This swinging beam joins the left drive wheel and front caster of a warehouse robot to its frame; 500 are needed a year, plus 500 of the other hand. Measured forward of the axle and up from the floor, it takes: a reducer of 90 mm spigot at (0, 80), with eight M5 screws on a 104 mm circle; two flanged bushes, 28 mm outside with 1.5 mm flanges, at (210, 62), on a pin with 24.4 mm between frame and head, 0.4 mm of it float; a caster pad under (325, 132), held by three M8 screws 28 mm apart; a 26 mm roller at (0, 158), which travels 16 mm and shares the beam's thickness with a 10 mm nose inboard; and a 28 mm cushion at (104, 100) that stops the swing at 2° each way. The pivot carries up to 3.7 kN; the caster, 60 mm inboard, trails 25 mm.

The float fixes the thickness at the pivot: 24.4 − 0.4 − 2 × 1.5 = 21 mm. Rolled plate varies too much for that, so I cut the beam by laser from 22 mm S355 and face bands across both sides, 63 mm wide at the pivot and 123 mm at the axle.

The weakest place is the neck beside the caster's seat, about 28 × 22 mm. The worst pose is a caster halfway through a swivel, with its wheel on the inboard side. Then 2.4 kN acts 57 mm beyond the neck and 85 mm to the side, which gives about 140 MPa, under half of yield.

Above the reducer's ring, an ear holds the roller's slot. It keeps only its outboard 10 mm, which leaves 1 mm to the nose. The cushion's hole is 35.9 mm: 3.95 mm of play at 113 mm from the pivot gives the 2°. The bush seat has 1.7 mm chamfers, so that the bend under each flange doesn't hold it off the face. Two 7 mm holes hold the beam down while it is bored.

CAD program (build123d, mm):

```python
"""Rocker of the left side, seen from outboard: the front is toward -x, y is up from the floor under the axle, and z points outboard."""

import math
from build123d import *

def sin(degrees):
    return math.sin(math.radians(degrees))


def cos(degrees):
    return math.cos(math.radians(degrees))


def tan(degrees):
    return math.tan(math.radians(degrees))


def polar(radius, angles):
    return [(radius * cos(a), radius * sin(a)) for a in angles]


HIGH = (Align.CENTER, Align.CENTER, Align.MAX)
HEIGHT = 265
WHEEL_D = 160
AXLE_Z = WHEEL_D / 2
CASTER_X = 325
CASTER_Y = 195
PIVOT_X, PIVOT_Z = 210, 62  # four pivots carry the frame, as far ahead of the load as behind it
LIMIT_X = -104
LIMIT_Z = 100
ROCKER_Y = 245
ROCKER_T = 21
ROCKER_RING_R = 60
ROCKER_LOW, ROCKER_WAIST, ROCKER_TOP, BEAM_END_H = 38, 102, 130, 32
FOLLOWER_Z = 158
FOLLOWER_D = 26
SLOT_TRAVEL = 16
EAR_WEB = 10
LAP_T = 10
LAP_X = 42
LIMIT_HOLE = 35.9
BUSH_OD = 28
BUSH_SEAT_CHAMFER = 1.7
CASTER_H = 122
PAD_L, PAD_T = 84, 10
PAD_SCREWS = [(x, ROCKER_Y + ROCKER_T / 2 - CASTER_Y) for x in (-28, 0, 28)]
REDUCER_D = 90
REDUCER_SCREWS = polar(52, [22.5 + a for a in range(0, 360, 45)])


def prism(sketch, low, top, draft=0.0):
    with BuildPart() as block:
        with BuildSketch(Plane.XY.offset(low)):
            add(sketch)
        extrude(amount=top - low, taper=draft, dir=(0, 0, 1))
    return block.part


def chamfered(steps):
    """Points (radius, z) of a turned outline from steps (diameter, z) or (diameter, z, chamfer)."""
    corners, points = [Vector(s[0] / 2, s[1]) for s in steps], []
    for k, (step, corner) in enumerate(zip(steps, corners)):
        if len(step) > 2:
            points += [corner + (other - corner).normalized() * step[2] for other in (corners[k - 1], corners[(k + 1) % len(steps)])]
        else:
            points.append(corner)
    return [(p.X, p.Y) for p in points]


def section(steps):
    """Half section of a round piece, ready to revolve about z."""
    with BuildSketch(Plane.XZ) as half:
        Polygon(*chamfered(steps), align=None)
    return half.sketch


def around(centres, places):
    return [(x + u, y + v) for x, y in centres for u, v in places]


PITCH = {3: 0.5, 4: 0.7, 5: 0.8, 6: 1, 8: 1.25, 10: 1.5, 12: 1.75, 16: 2}


def drilled_depth(thread, deep):
    return deep + 3 * PITCH[thread]


def blind_hole(d, deep, point=140):
    """Down from z = 0, with the drill's point."""
    with BuildPart() as hole:
        revolve(section([(0, 0), (0, -deep - d / 2 / tan(point / 2)), (d, -deep), (d, 0)]), Axis.Z)
    return hole.part


def tapped_hole(thread, deep):
    """A blind tapped hole down from z = 0, with the drill's run-out."""
    with BuildPart() as hole:
        add(blind_hole(thread - PITCH[thread], drilled_depth(thread, deep)))
        Cylinder(thread / 2, deep, align=HIGH)
    return hole.part


BEAM_END_Z, RING_CROWN = CASTER_H + PAD_T, AXLE_Z + ROCKER_RING_R
REDUCER_SEAT = REDUCER_D + 0.03
ROCKER_BORES = {-1: [((0, AXLE_Z), REDUCER_SEAT), ((-PIVOT_X, PIVOT_Z), BUSH_OD)], 1: [((PIVOT_X, PIVOT_Z), BUSH_OD)]}  # front, rear
ROCKER_LEAD_INS = {REDUCER_SEAT: 0.4, BUSH_OD: BUSH_SEAT_CHAMFER}
EAR_L, EAR_H = SLOT_TRAVEL + FOLLOWER_D + 2 * EAR_WEB, FOLLOWER_D + 2 * EAR_WEB
ROCKER_SKIN, ROCKER_SEAT_W = 0.5, 63  # a band is faced across the plate at the pivot, and at the reducer or the nose
ROCKER_SEATS = {-1: (-PIVOT_X, -30, 30), 1: (PIVOT_X, LAP_X - ROCKER_SEAT_W / 2)}
ROCKER_HOLDS, HOLD_D = {-1: [(-72, 80), (-254, 122)], 1: [(84, 140), (254, 122)]}, 7  # a rocker is screwed down here while it is bored


def caster_arm(end):
    """Corners of the arm from the pivot up to the caster's pad, along its lower edge and back along its upper one."""
    knee, tail, top = CASTER_X - PAD_L / 2, CASTER_X + PAD_L / 2, BEAM_END_Z + BEAM_END_H
    return [(end * x, z) for x, z in ((PIVOT_X - 24, ROCKER_LOW), (PIVOT_X + 24, ROCKER_LOW), (knee - 4, BEAM_END_Z), (tail, BEAM_END_Z), (tail, top), (knee - 14, top), (PIVOT_X + 6, ROCKER_WAIST))]


def follower_slot(under=0.0):
    with BuildSketch() as slot:
        with Locations((0, FOLLOWER_Z)):
            SlotCenterToCenter(SLOT_TRAVEL, FOLLOWER_D + 0.1 - under)
    return slot.sketch


def rocker_outline(under=0.0):
    """Seen from the side; bores and slot are cut under their size by under."""
    with BuildSketch() as outline:
        Polygon(*caster_arm(-1)[::-1], (0, AXLE_Z - 32), (0, ROCKER_TOP), (LIMIT_X - 20, ROCKER_TOP), align=None)
        fillet([v for v in outline.vertices() if v.X < 0 and v.Y != BEAM_END_Z], 10)
        with Locations((0, AXLE_Z)):
            Circle(ROCKER_RING_R)
            Rectangle(EAR_L, FOLLOWER_Z - AXLE_Z, align=(Align.CENTER, Align.MIN))
        with Locations((0, FOLLOWER_Z)):
            SlotOverall(EAR_L, EAR_H)
        add(follower_slot(under), mode=Mode.SUBTRACT)
        for at, d in [*[(at, d - under) for at, d in ROCKER_BORES[-1]], ((LIMIT_X, LIMIT_Z), LIMIT_HOLE - under)]:
            with Locations(at):
                Circle(d / 2, mode=Mode.SUBTRACT)
    return outline.sketch


def rocker_blank(outline, end):
    """What this rocker shares with the one behind it, which carries the rear caster; the inboard seats lie on z = 0."""
    with BuildPart() as blank:
        add(prism(outline, -ROCKER_SKIN, ROCKER_T + ROCKER_SKIN))
        with Locations(*[(x, 0, z) for x in ROCKER_SEATS[end] for z in (-ROCKER_SKIN, ROCKER_T + ROCKER_SKIN)]):
            Box(ROCKER_SEAT_W, 2 * HEIGHT, 2 * ROCKER_SKIN, mode=Mode.SUBTRACT)
        for _, d in ROCKER_BORES[end]:
            chamfer([e for e in blank.edges().filter_by(GeomType.CIRCLE) if e.is_closed and abs(2 * e.radius - d) < 0.001], ROCKER_LEAD_INS[d])
        with Locations(*ROCKER_HOLDS[end]):
            Hole(HOLD_D / 2)
        with Locations(*[Location((end * CASTER_X + x, BEAM_END_Z, ROCKER_T / 2), (90, 0, 0)) for x, _ in PAD_SCREWS]):
            add(tapped_hole(8, 18), mode=Mode.SUBTRACT)
    return blank.part


with BuildPart() as rocker:
    add(rocker_blank(rocker_outline(), -1))
    with Locations(*around([(0, AXLE_Z)], REDUCER_SCREWS)):
        Hole(5 / 2)
    with Locations((0, RING_CROWN)):  # the ear keeps its outboard half
        Box(2 * EAR_L, 2 * EAR_H, ROCKER_T - LAP_T, align=(Align.CENTER, Align.MIN, Align.MIN), mode=Mode.SUBTRACT)

result = rocker.part
```
